- Main tube of a soprano saxophone. Datum: bell rim plane; angles from the finger-hole line, positive toward the player's left hand.
- Bore: straight cone, 47.6 mm at 26, 21.4 mm at 455.
- Bell spigot: 48.2 mm diameter, from 26 to 30. Neck spigot: 22.2 mm, from 451 to 455. Both enter this part.
- Holes, as distance along the wall / angle / diameter: 63/12/23, 103/12/22, 141/0/17, 180/−105/18, 203/28/18, 239/0/20, 268/0/17, 297/0/18, 302/−132/10, 325/0/13, 347/0/12, 373/0/16, 385/−100/12, 397/0/12, 419/0/9, 433/−135/10, 440/0/12.
- Later joints are soldered on at up to 735 °C.
- Load: 30 N sideways, 635 from the datum.
- The player's thumb carries it: keep it light.
- 300 a year.

A long, thin, true cone at this volume is sheet work. I cut a sector of 0.8 mm C260 brass, wrap it and silver-solder a 3 mm scarfed lap along the back, clear of every hole. The seam takes a solder that melts above 735 °C, so later heats leave it shut. The tube is then sized on a mandrel and ground outside.

It runs from 26 to 455 mm. Each end is bored as a socket 4.1 mm deep, 48.3 mm at the bell and 22.3 mm at the neck, which gives the spigots 0.05 mm a side for solder. The sockets take about half the wall, so the bore runs on without a step.

That leaves lips of 0.33 to 0.47 mm, which need care until they are soldered. At the neck socket's root the side load gives 30 × 184 / 188 = 29 MPa, and annealed brass yields at 125. The 17 holes are cut in a jig, since their places set the notes.

The part in CadQuery (millimetres):

```python
"""Body. Sheet, wrapped, lapped and silver-soldered along its back. It laps the bell's spigot below low."""

from math import radians, sin, tan
import cadquery as cq

TAPER = 1.75
CONE_R = 25.4
WALL = 0.8
BELL_L, NECK_AT = 30, 455  # bell and neck are silver-soldered (Ag 244) into the body's ends and buffed flush
END_LAP = 4  # their spigots and the body's sockets lie within the wall, so that outside and bore run on smoothly
HOLES = {
    "Low Bb": (63, 12, 34, 23), "Low B": (103, 12, 34, 22), "Low C sharp": (141, 0, 30, 17), "Low C": (180, -105, 26, 18), "Eb": (203, 28, 26, 18),
    "D": (239, 0, 24, 20), "E": (268, 0, 22, 17), "F": (297, 0, 22, 18), "F sharp": (325, 0, 20, 13), "G sharp": (347, 0, 16, 12),
    "G": (373, 0, 20, 16), "A": (397, 0, 16, 12), "Bis": (419, 0, 14, 9), "B": (440, 0, 16, 12), "C": (467, 0, 10, 4.5),
    "Palm D": (483, 88, 10, 5), "Palm Eb": (494, 48, 10, 5), "High E": (498, -15, 10, 6), "Palm F": (518, 168, 10, 4.5),
    "Side F sharp": (302, -132, 14, 10), "Side Bb": (385, -100, 16, 12), "Side C": (433, -135, 14, 10),
    "Lower octave": (511, -88, 8, 4), "Upper octave": (564, -50, 8, 4),
}
SOLDER = 0.1


def radius(s):
    return CONE_R - s * sin(radians(TAPER))


def cone_r(z):
    return CONE_R - z * tan(radians(TAPER))


def on_body(s, a, h=0):
    """x points to the bell, y round the body, z out of the wall."""
    return (
        cq.Location((0, 0, 0), (0, 0, 1), a)
        * cq.Location((CONE_R, 0, 0), (0, 1, 0), 90 - TAPER)
        * cq.Location((-s, 0, h))
    )


def socket_d(z):
    """Halves the wall over the lap that ends at that height."""
    return round(2 * cone_r(z - END_LAP / 2) - WALL, 1)


low = BELL_L
high = NECK_AT

outer = [(cone_r(z), z) for z in (low - END_LAP, high)]
part = (
    cq.Workplane("XZ")
    .polyline(outer + [(r - WALL, z) for r, z in reversed(outer)])
    .close()
    .revolve(360, (0, 0, 0), (0, 1, 0))
)
for z in (low, high):
    part = part.cut(
        cq.Workplane("XY", origin=(0, 0, z - END_LAP / 2)).cylinder(END_LAP + 2 * SOLDER, socket_d(z) / 2)
    )
for s, a, _, hole in HOLES.values():
    if low < s < high:
        part = part.cut(cq.Workplane(cq.Plane(on_body(s, a, 1))).circle(hole / 2).extrude(-radius(s)))

result = part
```
